This part closes the gear case of a floor robot's left wheel arm, as seen from below, keeps its grease in and carries the outer ends of its shafts. The datum is the motor's axis and the back of the case's plate: x ahead, y up, z outward. The lid stands on the plate at z 1.5, inside a rim that rises to z 6. The plate has 2.4 mm screw holes at (-33, -11.5), (-46.5, 13.6) and (-13, -10.5). The motor's pinion, 7.3 mm across, ends at z 4.3, and the heads of its two screws, 4 mm across at (0, 8.5) and (0, -8.5), end at z 3.1. Fixed 2 mm pins stand at (-12.56, 3.37), (-24.57, -1.60) and (-36.31, 4.45) and end at z 12.1, 13.6 and 18.2. The axle's 4 mm tip, at (-50, 0), runs in a bush 7 mm across from z 14.5 to 17.5. The three pins' wheels, up to 20.7 mm across, stay below z 11.4; the axle's gear, 20.3 across, and the last pinion, 11.7 across, end at z 16.7. A recess in the gear's outer face, 10.6 across with its floor at z 14.3, leaves room for the bush and its boss. At peak torque the last mesh loads the third pin with 66 N. The wheel housing leaves room to z 18.5, but ahead of x -7 its wall curves in with the robot's rim, and at the lid's front edge, x 7.4, it leaves only z 12.6. Yearly need: 60,000.

The gears rise in steps toward the axle, and so does the lid: inside heights of 8.4, 12.3 and 17.1 mm, with 1.4 mm walls. The top is at 18.3, because the housing leaves no more. A single flat roof at that height would add plastic and grease space, and at the motor's end it would run 5.7 mm into the housing's wall.

Glass-filled PA6 keeps the shaft distances under load, and moulding forms every seat in one pull. The pins slip into 2.05 mm seats with lead-ins, so the lid finds all three as it goes on. The third seat runs right through the thin roof. About two thirds of the 66 N, 44 N, falls on it: over a 0.8 mm land on a 2 mm pin that is 28 MPa.

The bush is pressed into a 6.94 mm seat against a shoulder. Three bosses, 5.6 mm across, take 2.2 mm thread-forming screws from the case's side.

The model, in OpenSCAD:

```openscad
// Arm lid L.

$fn = 96;
EPS = 0.01;

THIN = 1.5;
DRAFT = 0.6;
PLAY = 0.3;  // between gear faces
BOSS = 5.6;
SMALL_PILOT = 1.7;
ARM = 50;
LOBE_D = 21.8;
ARM_EARS = [[-33, -11.5], [-46.5, 13.6], [-13, -10.5]];
LID_STEPS = [8.4, 12.3, 17.1];  // inside heights of the gear case
LID_TOP = 18.3;  // and its outside
AXLE_TIP = 4;
LID_BUSH = [7, 3];
LID_BUSH_Z = 14.5;
WHEEL_STAGES = [[0.5, 12, 40, 2.5], [0.5, 12, 40, 2.5], [0.6, 12, 32, 4], [0.8, 12, 24, 5]];
PIN_BOSS = 4.4;
PIN_SEAT = 2.05;

function polar(r, angle, about = [0, 0]) = about + r * [cos(angle), sin(angle)];

// A disc, true at z0 and narrowing toward z1; up to 3 mm high it stays straight.
module taper(d, at, z0, z1, draft = DRAFT) {
    height = abs(z1 - z0);
    r1 = d / 2 - (height > 3 ? height * tan(draft) : 0);
    translate(at)
        rotate_extrude()
            polygon([[0, z0], [d / 2, z0], [r1, z1], [0, z1]]);
}

// A bore that ends on a floor or shoulder, with a lead-in at the mouth.
module seat(d, at, mouth, end, lead) {
    translate(at)
        rotate_extrude()
            polygon([
                [0, mouth - EPS], [d / 2 + lead, mouth - EPS], [d / 2 + lead, mouth],
                [d / 2, mouth + lead], [d / 2, end], [0, end]
            ]);
}

function centres(stage) = stage[0] * (stage[1] + stage[2]) / 2;

// The place ra from a and rb from b, on the left of the way from a to b.
function meeting(a, ra, b, rb) =
    let (d = norm(b - a), way = atan2(b[1] - a[1], b[0] - a[0]))
    polar(ra, way + acos((ra * ra + d * d - rb * rb) / (2 * ra * d)), a);

FIRST = polar(centres(WHEEL_STAGES[0]), 165);
THIRD = polar(centres(WHEEL_STAGES[3]), 18, [-ARM, 0]);
SECOND = meeting(FIRST, centres(WHEEL_STAGES[1]), THIRD, centres(WHEEL_STAGES[2]));
ARM_SHAFTS = [[0, 0], FIRST, SECOND, THIRD, [-ARM, 0]];

function arm_plane(k) =
    k == 0 ? THIN + PLAY : arm_plane(k - 1) + WHEEL_STAGES[k - 1][3] + PLAY;

// The gear case's inside at one of its three heights, grown by a wall.
module lobes(step, by, z0, z1) {
    if (step == 2) {
        taper(13 + 2 * by, ARM_SHAFTS[3], z0, z1, 1);
        taper(LOBE_D + 2 * by, ARM_SHAFTS[4], z0, z1, 1);
    } else {
        for (k = [1 : 4])
            taper(LOBE_D + 2 * by, ARM_SHAFTS[k], z0, z1, 1);
    }
    // motor
    if (step == 0) {
        taper(12 + 2 * by, [0, 0], z0, z1, 1);
        hull()
            for (y = [-8.5, 8.5])
                taper(5.4 + 2 * by, [0, y], z0, z1, 1);
    }
}

module arm_outline(z0, z1) {
    lobes(0, 1.4, z0, z1);
    for (at = ARM_EARS)
        taper(BOSS, at, z0, z1, 1);
}

ARM_PINS = [[0.1, 12], [1.6, 12], [2.2, 16]];  // where each pin starts, and its length
PIN_STEPS = [1, 1, 2];

module case() {
    difference() {
        union() {
            arm_outline(THIN, LID_STEPS[0] + THIN);
            for (step = [1, 2])
                lobes(step, 1.4 - 0.15 * step, LID_STEPS[step - 1], min(LID_STEPS[step] + THIN, LID_TOP));
        }
        lobes(0, 0, THIN - EPS, LID_STEPS[0]);
        for (step = [1, 2])
            lobes(step, -0.15 * step, LID_STEPS[step - 1] - EPS, LID_STEPS[step]);
    }
}

module pin_boss(k) {
    at = ARM_SHAFTS[k + 1];
    root = LID_STEPS[PIN_STEPS[k]] + 0.5;
    taper(PIN_BOSS, at, root, arm_plane(k + 2) - 0.2);
    taper(PIN_BOSS, at, root, min(ARM_PINS[k][0] + ARM_PINS[k][1] + 1.1, LID_TOP));
}

module pin_seat(k) {
    end = ARM_PINS[k][0] + ARM_PINS[k][1] + 0.1;
    // the last seat opens through the top
    seat(PIN_SEAT, ARM_SHAFTS[k + 1], arm_plane(k + 2) - 0.2,
         end > LID_TOP - EPS ? LID_TOP + EPS : end, 0.4);
}

module arm_lid_l() {
    difference() {
        union() {
            case();
            for (k = [0 : 2])
                pin_boss(k);
            taper(LID_BUSH[0] + 2.8, ARM_SHAFTS[4], LID_STEPS[2] + 0.3, LID_BUSH_Z + 0.1);
        }
        for (k = [0 : 2])
            pin_seat(k);
        seat(LID_BUSH[0] - 0.06, ARM_SHAFTS[4], LID_BUSH_Z + 0.1, LID_BUSH_Z + LID_BUSH[1], 0.3);
        taper(AXLE_TIP + 0.6, ARM_SHAFTS[4], LID_BUSH_Z, LID_TOP + EPS, 0);
        for (at = ARM_EARS)
            taper(SMALL_PILOT + 0.1, at, THIN - EPS, LID_STEPS[0], 0.8);
    }
}

arm_lid_l();
```
